Two pneumatic valve blocks want a place beside a machine's bridge, back to back, close to the cylinders. Design the upright that carries them.

Datum: the outer face of the bridge's left post, with x outward from it; y from the table's front edge; z from the worktop. That face has M6 threads at y 356, z 20 and 62. The bridge's top is at z 100 and lies inward of the face.

Each block is 25 thick, 60 wide and 61 high, centred on y 375 with its top at z 240, and weighs about half a kilo with its plugs. Two M4 × 35 screws pass each block diagonally, 40 mm apart across and 37 mm in height. A silencer hangs 52 mm below each. A 25 mm wide wiring duct will be glued flat on your outer face at y 352, up to z 112. Two a year.

The inner valve block sits above the bridge, and with its silencer it needs 52 mm below z 179. So the post has to be tall: it runs from z 4 to 242. A flat bar of 6061-T6 does the job, 80 wide and 16 thick, milled in two set-ups. Its width leaves 10 mm on each side of the blocks.

The duct decides how it is fixed. It is glued right over the two M6 screws, so their heads must lie under the surface. The counterbores are 6.6 mm deep for 6 mm heads, and 9.4 mm of metal is left beneath them.

The valve screws reach 10 mm into the post. Their M4 threads go through all 16 mm. Because the blocks stand back to back, the two diagonals cross, and the four threads don't meet. The post's lower end stays 4 mm clear of the worktop, so it hangs from the bridge's post alone.

The part in CadQuery (millimetres):

```python
"""Valve post. Here x runs to the right from the machine's middle: the bridge post's outer face is at x -256, and outward is -x. y and z are as in the brief."""

import cadquery as cq

CLEARANCE = {6: 6.6}  # ISO 273
COUNTERBORE = {6: 11}  # DIN 974


def span(sizes):
    return sizes[1] - sizes[0]


def middle(sizes):
    return (sizes[0] + sizes[1]) / 2


BRIDGE_X = -256
THICKNESS = 16
POST_Y = (335, 415)
POST_Z = (4, 242)
VALVE_POST_SCREWS = [(356, 20), (356, 62)]  # M6 cap screws, at y and z
GRIP = 9.4  # the length under a head
VALVE_SCREWS = [(middle(POST_Y) + y, z) for y in (-20, 20) for z in (191, 228)]  # M4, for a valve on each side

result = (
    cq.Workplane("YZ", origin=(BRIDGE_X - THICKNESS, 0, 0))
    .center(middle(POST_Y), middle(POST_Z))
    .rect(span(POST_Y), span(POST_Z))
    .extrude(THICKNESS)
    # The holes that the post's own screws pass, with their heads sunk in the outer face
    .copyWorkplane(cq.Workplane("YZ", origin=(BRIDGE_X - THICKNESS, 0, 0)))
    .pushPoints(VALVE_POST_SCREWS)
    .circle(CLEARANCE[6] / 2)
    .cutBlind(THICKNESS)
    .pushPoints(VALVE_POST_SCREWS)
    .circle(COUNTERBORE[6] / 2)
    .cutBlind(THICKNESS - GRIP)
    # The tapped holes that hold the valves
    .pushPoints(VALVE_SCREWS)
    .circle(4 / 2)
    .cutBlind(THICKNESS)
)
```
